A rod from a servo turns the control surface of a small aircraft through this lever. Datum: y aft from the aircraft's nose, z up from the chord plane, in mm.

- Hinge line of the surface at this station: y 646.5, z 2.5.
- Rod joint at neutral: y 649, z 18.5, fixed by an M2 screw through a 5 mm ball beside the lever.
- Slot in the surface: 2.2 wide, y 655.9 to 672.1, with its floor at z −3. The surface's top is at about z 3 there, falling to 2 at the rear end.
- Ahead of the slot the surface's top rises to z 3.7 at y 649.
- Rod force: up to 11 N in fast flight; 92 N if the servo stalls at full travel, then pulling forward and 28° down.
- It stands in the airstream, in sun and rain.
- Needed: 300 a year, two per aircraft.

The rod's force runs parallel to the lever, only 3.5 mm beside its middle, so a flat plate on edge is enough. I rout it with a 1 mm cutter from 2 mm phenolic laminate, which is stiff and takes adhesive well. A laser would char it and give off phenol and formaldehyde. The cutter leaves a radius of 0.5 mm in the corner ahead of the tang, which just clears the slot's edge.

A tang 16 mm long reaches down to the slot's floor, with 0.1 mm of glue gap at each face. The joint lies ahead of the slot, so the plate leans forward over the surface, 0.2 mm clear of it. Its head is rounded round a 2.2 mm hole for the M2 screw.

At stall the rod's line passes 21 mm from the tang's middle at the surface, so the moment there is 92 × 21 = 1,930 N mm. The tang's section gives 2 × 16²/6 = 85 mm³, so the stress is 23 MPa.

The plate is narrowest, 11.4 mm, from the tang's front corner square across to the rear edge. The rod's line passes 14.8 mm from the middle of that section, which gives 2 × 11.4²/6 = 43.3 mm³, so the stress is 92 × 14.8/43.3 = 31 MPa. Of the pull, 31 N acts square to the section and 87 N along it, both 3.5 mm beside the plate's middle. The first adds 31/(2 × 11.4) = 1 MPa directly and 31 × 3.5/(11.4 × 2²/6) = 14 MPa by sideways bending, 46 MPa in all. The second twists the plate with 87 × 3.5 = 305 N mm, about 22 MPa of shear. Phenolic laminate bears some 100 MPa in bending, so the lever holds at stall. The thickness suits the slot, and is enough for the stress.

The model, in FreeCAD:

```python
"""Horn, drawn flat: the model's x is y aft, its y is z up, and its z is the thickness, from the middle of the plate."""

import math
import FreeCAD as App
import Part
from FreeCAD import Vector

TIP_X = 1025
REFLEX, REFLEX_X = 0.5, (160, 280)  # the section's tail is swept up, from nothing to all between these stations
EDGE = 0.6  # half the trailing edge
WING = (  # x, leading edge, trailing edge, height above and below the chord
    (0, 120, 745, 34, 24), (60, 190, 716, 33, 23), (90, 232, 704, 31, 21), (130, 280, 695, 28, 18), (180, 318, 688, 25, 15.5),
    (245, 353, 684, 23, 14), (300, 359, 682, 22, 13.5), (360, 349, 678, 22, 13.5), (430, 343, 675, 22, 13.5), (510, 367, 683, 21, 13),
    (690, 439, 708, 17.5, 11), (870, 521, 734, 14, 9), (940, 560, 743, 12, 7.8), (985, 604, 748, 9.2, 6.2), (1010, 652, 750, 6.2, 4.5),
    (1019, 684, 751, 4, 3.1), (TIP_X, 722, 751, 1.6, 1.5))
ROD_X = 655
HORN_EYE, HORN_T, HORN_TANG, HORN_FOOT = (649, 18.5), 2, (656, 672), -3
BALL_W = 5
HORN_X = ROD_X - BALL_W / 2 - HORN_T / 2


def slopes(rows):
    """Slopes at the rows of the natural cubic spline through each column."""
    steps = [b[0] - a[0] for a, b in zip(rows, rows[1:])]
    left, right = [0, *(1 / h for h in steps)], [*(1 / h for h in steps), 0]
    columns = []
    for values in list(zip(*rows))[1:]:
        rise = [0, *(3 * (b - a) / h ** 2 for a, b, h in zip(values, values[1:], steps)), 0]
        found = [0.0] * (len(rows) + 1)
        for _ in range(40):
            for k in range(len(rows)):
                found[k] = (rise[k] + rise[k + 1] - left[k] * found[k - 1] - right[k] * found[k + 1]) / (2 * (left[k] + right[k]))
        columns.append(found)
    return list(zip(*columns))


def row(rows, s):
    """The table's values at s."""
    k = min(max(sum(r[0] < s for r in rows) - 1, 0), len(rows) - 2)
    h = rows[k + 1][0] - rows[k][0]
    t = (s - rows[k][0]) / h
    return [(1 + 2 * t) * (1 - t) ** 2 * a + t * (1 - t) ** 2 * h * p + t * t * (3 - 2 * t) * b + t * t * (t - 1) * h * q
            for a, b, p, q in zip(rows[k][1:], rows[k + 1][1:], *slopes(rows)[k:k + 2])]


def square(x, y):
    """The squared height of the wing's upper skin, negative outside the plan: a reflexed aerofoil."""
    nose, tail, above, _ = row(WING, x)
    u = (y - nose) / (tail - nose)
    v = min(max(u, 0), 1)
    crest = 3.09 * above * (1 - 0.55 * v)
    ramp = min(max((x - REFLEX_X[0]) / (REFLEX_X[1] - REFLEX_X[0]), 0), 1)
    reflex = 1 - REFLEX * ramp ** 2 * (3 - 2 * ramp) * v ** 2
    return u * ((crest * reflex * (1 - v)) ** 2 + EDGE ** 2) if u < 1 else EDGE ** 2 - 1.5 * (y - tail) ** 2 - 0.3 * (y - tail)


def height(x, y):
    return math.sqrt(max(square(x, y), 0))


def rounded(corners):
    """A polygon from (x, y, corner radius)."""
    ends = []
    for before, here, after in zip([corners[-1], *corners], corners, [*corners[1:], corners[0]]):
        p, radius = Vector(here[0], here[1], 0), here[2]
        a = (Vector(before[0], before[1], 0) - p).normalize()
        b = (Vector(after[0], after[1], 0) - p).normalize()
        half = math.acos(a.dot(b)) / 2
        middle = p + (a + b).normalize() * (radius * (1 / math.sin(half) - 1))
        ends.append((p + a * (radius / math.tan(half)), middle, p + b * (radius / math.tan(half))))
    edges = []
    for (_, _, radius), (start, middle, end), (following, _, _) in zip(corners, ends, [*ends[1:], ends[0]]):
        if radius:
            edges.append(Part.Arc(start, middle, end).toShape())
        edges.append(Part.LineSegment(end, following).toShape())
    return Part.Face(Part.Wire(edges))


y, z = HORN_EYE
top = lambda at: round(height(HORN_X, at) + 0.2, 1)
fore, aft = HORN_TANG

profile = rounded([(y, top(y), 0), (fore, top(fore), 0), (fore, HORN_FOOT, 0), (aft, HORN_FOOT, 0), (aft, top(aft) + 2, 0), (y + 3, z + 4, 4), (y - 5, z + 4, 3.5)])
profile.translate(Vector(0, 0, -HORN_T / 2))
plate = profile.extrude(Vector(0, 0, HORN_T))
eye = Part.makeCylinder(1.1, HORN_T + 2, Vector(y, z, -HORN_T / 2 - 1))

result = plate.cut(eye)
Part.show(result)
```
